- Takes the thumb screw that keeps a drone's plug-in wing panel from sliding out.
- Datum: the screw's axis; x runs outboard.
- The panel's tongue, 12 mm wide and 3 mm thick, slides in under this piece. An M5 × 10 screw comes up through it.
- A plywood rib, 6 mm thick, stands from x 14 to x 20. Its slot for tongue and keeper is 12.8 mm wide.
- The piece must not stand out beyond x 20, where the panel begins.
- Outward pull: 170 N at worst, from a leaning rotor and rough handling.
- Opened and closed at every transport, by hand.
- 240 a year, four to each aircraft.

A thread that is used at every transport belongs in metal, and the pull should not hang on glue alone.

The keeper is a T cut from 6 mm aluminium. Its 12.6 mm wide neck fills the rib's slot and ends flush at x 20. Its head is 20 mm wide and lies behind the rib. Pulled outward, the head's two shoulders bear on the plywood: 170 / (2 × 3.6 × 6) = 3.9 MPa. Glue only keeps it in place.

The M5 thread runs through the full 6 mm. With 3 mm of tongue under it, the 10 mm screw fills the whole thread. The head reaches 8 mm inboard of the screw, which leaves 5.5 mm of metal beyond the hole.

The laser cuts the outline, and the hole is then drilled and tapped.

The part in FreeCAD (millimetres):

```python
"""Lock keeper. Bonded through the shoulder rib, over the tongue, and tapped M5; x runs outboard from the screw."""

import FreeCAD as App
import Part
from FreeCAD import Vector

THICK_PLY = 6
TAB_PLAY = 0.2
LOCK_INSET = 20
LOCK_PLAY = 0.4
LOCK_TONGUE, LOCK_HEAD, LOCK_END, KEEPER_THICK = (12, 3), (20, 5), 8, 6  # width, thickness; width, length; beyond the screw

inside = LOCK_INSET - THICK_PLY
tongue_width = LOCK_TONGUE[0] + 2 * LOCK_PLAY - TAB_PLAY

head = Part.makeBox(inside + LOCK_END, LOCK_HEAD[0], KEEPER_THICK, Vector(-LOCK_END, -LOCK_HEAD[0] / 2, 0))
tongue = Part.makeBox(LOCK_INSET, tongue_width, KEEPER_THICK, Vector(0, -tongue_width / 2, 0))
screw = Part.makeCylinder(2.5, KEEPER_THICK)
keeper = head.fuse(tongue).removeSplitter().cut(screw)

result = keeper
Part.show(result)
```
